Behind the boom's foot on a firefighting robot, hoses rise from the deck and need a guard against knocks from the rear; the guard also carries a work lamp. Take x from the robot's centre plane, y forward from the guard's rear face and z from the deck. The guard stands on deck and housing roof, which are level with each other and reach x = -843. The deck is 6.35 mm thick; the roof, outward of x = -505, is 3.04 mm sheet, carried by the housing's back wall at y = -75. The hoses rise at y = 155, x = -460 to -310, and turn forward at z = 270; a hood ends at y = -25. The lamp's centre is at x = -725, z = 127; it needs two M6 threads 136 mm apart, one above the other, and a lead hole. The boom swings the fan overhead, so nothing may stand above z = 310. Allow for 1 kN pushed against the top edge, in spray and mud. We build 12 a year.

A plate welded along its foot and free at the top bends like a cantilever. I take S235 sheet 6.35 mm thick, laser-cut and bent. With 1 kN spread along the top, at most 302 mm up, the 487 mm wide foot sees no more than 92 MPa. The thickness also holds the lamp's M6 threads without nuts.

The roof under the lamp's end is too weak for this load. Each millimetre of the seam brings it 620 N mm: 200 MPa in its 3.04 mm sheet if both sides of the seam share that evenly, and up to 400 MPa if the short strip to the back wall takes it all, where S235 yields at 235. So I ask the roof's designer for a 6.35 mm plate in place of the roof's sheet from the back wall to y = 40 and from x = -505 to -843, flush on top and welded in all round before the guard is welded on. The guard, whose foot is straight, then stands on the thick plate itself, and even the worst case is 92 MPa.

The top edge runs level at 302 mm. The lamp alone would let it slope down to 118 mm near the boom, but that is too low for the hoses: they turn forward at z = 270, and behind them such an edge is only 118 to 175 mm high. The level edge stands 32 mm above their turn, and 8 mm under the limit that the fan sets. Along it a 60 mm flange is bent forward, with a 10 mm inside radius. It stiffens the free edge and turns a smooth bend, not a cut edge, to anyone behind. It ends well short of the hoses. A 14 mm hole passes the lamp's lead, and there is a 36 mm hole nearer the boom.

The part in FreeCAD (millimetres):

```python
"""Shoulder plate. z = 0 lies 1170 under the deck; x and y run as in the brief."""

import math
import FreeCAD as App
import Part
from FreeCAD import Vector

PLATE = 6.35
DECK = 1170
LAMP_SCREWS = 136
SHOULDER_X = (-795, -308)
SHOULDER_Z = 1472  # level, so that the edge also covers the hoses' turn
SHOULDER_HOLE, SHOULDER_LAMP_AT = (-540, 1250), (-725, 1297)


def above_and_below(x, z, apart):
    return [(x, z - apart / 2), (x, z + apart / 2)]


def make_shoulder_plate():
    """Guards the boom's foot and its hoses from behind, and carries a lamp. A flange stiffens its top edge."""
    (left, right), bend = SHOULDER_X, 10 + PLATE
    root = SHOULDER_Z - bend

    def point(y, z):
        return Vector(left, y, z)

    def bend_arc(radius):
        """Quarter turn from the upright plate to the flange."""
        u = radius * math.sqrt(0.5)
        return Part.Arc(point(bend - radius, root), point(bend - u, root + u), point(bend, root + radius)).toShape()

    section = Part.Wire([
        Part.makeLine(point(0, DECK), point(0, root)),
        bend_arc(bend),
        Part.makeLine(point(bend, SHOULDER_Z), point(60, SHOULDER_Z)),
        Part.makeLine(point(60, SHOULDER_Z), point(60, SHOULDER_Z - PLATE)),
        Part.makeLine(point(60, SHOULDER_Z - PLATE), point(bend, SHOULDER_Z - PLATE)),
        bend_arc(bend - PLATE),
        Part.makeLine(point(PLATE, root), point(PLATE, DECK)),
        Part.makeLine(point(PLATE, DECK), point(0, DECK)),
    ])
    plate = Part.Face(section).extrude(Vector(right - left, 0, 0))

    holes = [(SHOULDER_HOLE, 18), (SHOULDER_LAMP_AT, 7)]
    holes += [(at, 6 / 2) for at in above_and_below(*SHOULDER_LAMP_AT, LAMP_SCREWS)]
    return plate.cut([Part.makeCylinder(radius, PLATE + 2, Vector(x, -1, z), Vector(0, 1, 0)) for (x, z), radius in holes])


result = make_shoulder_plate()
Part.show(result)
```
